- Job: carries a 10 kg spherical motor upright on a bench plate. Datum: the motor's vertical axis and its flat foot face.
- Motor foot: a round spigot, 49.92 mm in diameter and 8 mm long, that must be centred and seated on its end face.
- The foot has four M5 threads, 11 mm deep, on a 36 mm circle at 45°, 135°, 225° and 315°. A 4 mm pin stands 6 mm out of it, 18 mm from the axis at 90°.
- Bench plate: four plain holes for M6 bolts on a 98 mm circle, reachable from below. The motor, 155 mm wide, overhangs them.
- Room: nuts and threaded tails hang round the foot. They come down to 9 mm above the foot face at 36 mm radius, and to 7 mm at 43 mm radius.
- Load: the motor's weight plus 20 N down. Dry room.
- 5 a year.

The base has to centre the foot, lift it clear of the plate and bolt down where no key reaches from above.

It is turned from 6061-T6: a disc of 116 × 16 mm with a 66 mm ring that rises 14.5 mm more. The ring's 33 mm radius stays inside the nuts at 36 mm, and the disc lies 7 mm below the foot face, well clear of the tails.

A 50 mm socket, 7.5 mm deep, takes the spigot with 0.08 mm of play. The spigot is 8 mm long, so it lands on the socket's floor and not on its shoulder.

Four 5.5 mm holes with 10 mm counterbores, 6 mm deep, take the foot's screws from below. 17 mm of metal lies under their heads, so M5 × 25 screws reach 8 mm into the foot. A 4.1 mm hole clears the pin.

The bench holes are tapped M6 right through the disc, for bolts from under the plate.

CAD program (CadQuery, mm):

```python
"""Base. z points up from the disc's underside; the motor's foot face lies at z = 23."""

import cadquery as cq

SPIGOT_D = 50
LEAD_IN = 0.5
DOWEL_LOOSE = 0.1
M5_CLEAR = 5.5
BASE_D, BASE_T, RING_D, RING_H = 116, 16, 66, 14.5
SOCKET_DEPTH = 7.5  # the foot is drawn down on its floor
BENCH_PCD, BENCH_HOLES, BENCH_TURN = 98, 4, 21
BENCH_THREAD = 6
FOOT_PCD = 36
FOOT_TURNS = (45, 135)
FOOT_SINK_D = 10
FOOT_SINK = 6
FOOT_DOWEL_D = 4
FOOT_DOWEL = (0, FOOT_PCD / 2)

ring = (
    cq.Workplane("XY", origin=(0, 0, BASE_T))
    .circle(RING_D / 2)
    .extrude(RING_H)
    .faces(">Z")
    .workplane()
    .hole(SPIGOT_D, SOCKET_DEPTH)
    .edges(">Z")
    .chamfer(LEAD_IN)
)

base = (
    cq.Workplane("XY")
    .circle(BASE_D / 2)
    .extrude(BASE_T)
    .edges("%CIRCLE")
    .chamfer(LEAD_IN)
    .union(ring)
)

base = (
    base.faces(">Z")
    .workplane(origin=(0, 0, 0))
    .polarArray(BENCH_PCD / 2, BENCH_TURN, 360, BENCH_HOLES)
    .hole(BENCH_THREAD)
    .pushPoints([FOOT_DOWEL])
    .hole(FOOT_DOWEL_D + DOWEL_LOOSE)
    .faces("<Z")
    .workplane(origin=(0, 0, 0))
    .polarArray(FOOT_PCD / 2, FOOT_TURNS[0], 360, 2 * len(FOOT_TURNS))
    .cboreHole(M5_CLEAR, FOOT_SINK_D, FOOT_SINK)
)

result = base
```
